We need the body between the two end housings of a closed servo motor. It holds a steel lamination stack, 100.2 mm across and 170 mm long, whose front face lies 52 mm from the tube's front end. It must centre the stack, carry away some 220 W and hold it against 10.8 N m, still at 130 °C. The coil ends are 97.3 mm across, and the front ones must pass through. The body is 268 mm long. At each end a 100.92 mm spigot, 7 mm long with a 2 mm O-ring in a 97.8 mm groove, enters it, and a 1.5 mm pin at radius 51.5 mm stands 1.5 mm out to fix the angle; the two pins are in line. Four rods outside, their near sides 54.9 mm from the axis, press the ends together with up to 29 kN. Coolant splashes it. A thousand a year.

Heat and grip come from the same fit. Bored to 100 mm, the tube is 0.2 mm tight on the stack. Heated to 170 °C it opens by 0.35 mm and slides over. At 130 °C it is still 0.07 mm tight, enough for hundreds of newton metres.

6061-T6 conducts well and comes as stock tube, so turning needs no special tooling. The whole seat is bored from the rear, in one clamping with the rear register, so that it is one true cylinder; the shoulder bars the way from the front and leaves a hone no room to run out. The tube is then turned round and centred on the seat by an expanding mandrel while the front register is bored.

A 98.6 mm shoulder stops the stack at 52 mm and still passes the coil ends. Behind the seat the bore is 100.6 mm, so only the seat grips. The 101 mm registers have a tapered mouth that leads the O-rings in. At that mouth 737 mm² of wall is left, which the rods load to 40 MPa. The outside is 106.5 mm, 1.7 mm clear of the rods. Notches 1.7 mm wide take the pins.

The model, in build123d:

```python
"""Stator tube."""

from build123d import *

COLLAR_L = 4
TUBE_D, TUBE_L = 106.5, 268
TUBE_BORE, SHOULDER_BORE, ENTRY_BORE, REGISTER_D, REGISTER_L = 100, 98.6, 100.6, 101, 8
TUBE_DOWEL_R = 51.5
TUBE_NOTCH = (1.7, 1.8)
FLANGE_T = 12
TUBE_Z = FLANGE_T + COLLAR_L
STACK_Z = 68
STACK_L = 170
STACK_AT = STACK_Z - TUBE_Z


def half_section(points):
    with BuildSketch(Plane.XZ) as section:
        with BuildLine():
            Polyline([(d / 2, z) for d, z in points], close=True)
        make_face()
    return section.sketch


TUBE_REGISTER = [(REGISTER_D + 1, 0), (REGISTER_D, 1.5), (REGISTER_D, REGISTER_L)]
TUBE_FRONT = [*TUBE_REGISTER, (SHOULDER_BORE, REGISTER_L + 2), (SHOULDER_BORE, STACK_AT)]
TUBE_REAR = [*[(d, TUBE_L - z) for d, z in TUBE_REGISTER], (ENTRY_BORE, TUBE_L - REGISTER_L - 1), (ENTRY_BORE, STACK_AT + STACK_L + 2), (TUBE_BORE, STACK_AT + STACK_L + 0.5)]

with BuildPart() as tube:
    revolve(half_section([(TUBE_D, 0), *TUBE_FRONT, (TUBE_BORE, STACK_AT), *TUBE_REAR[::-1], (TUBE_D, TUBE_L)]))
    with Locations((TUBE_DOWEL_R, 0, 0), (TUBE_DOWEL_R, 0, TUBE_L)):
        Box(TUBE_D - TUBE_BORE, TUBE_NOTCH[0], 2 * TUBE_NOTCH[1], mode=Mode.SUBTRACT)

result = tube.part
```
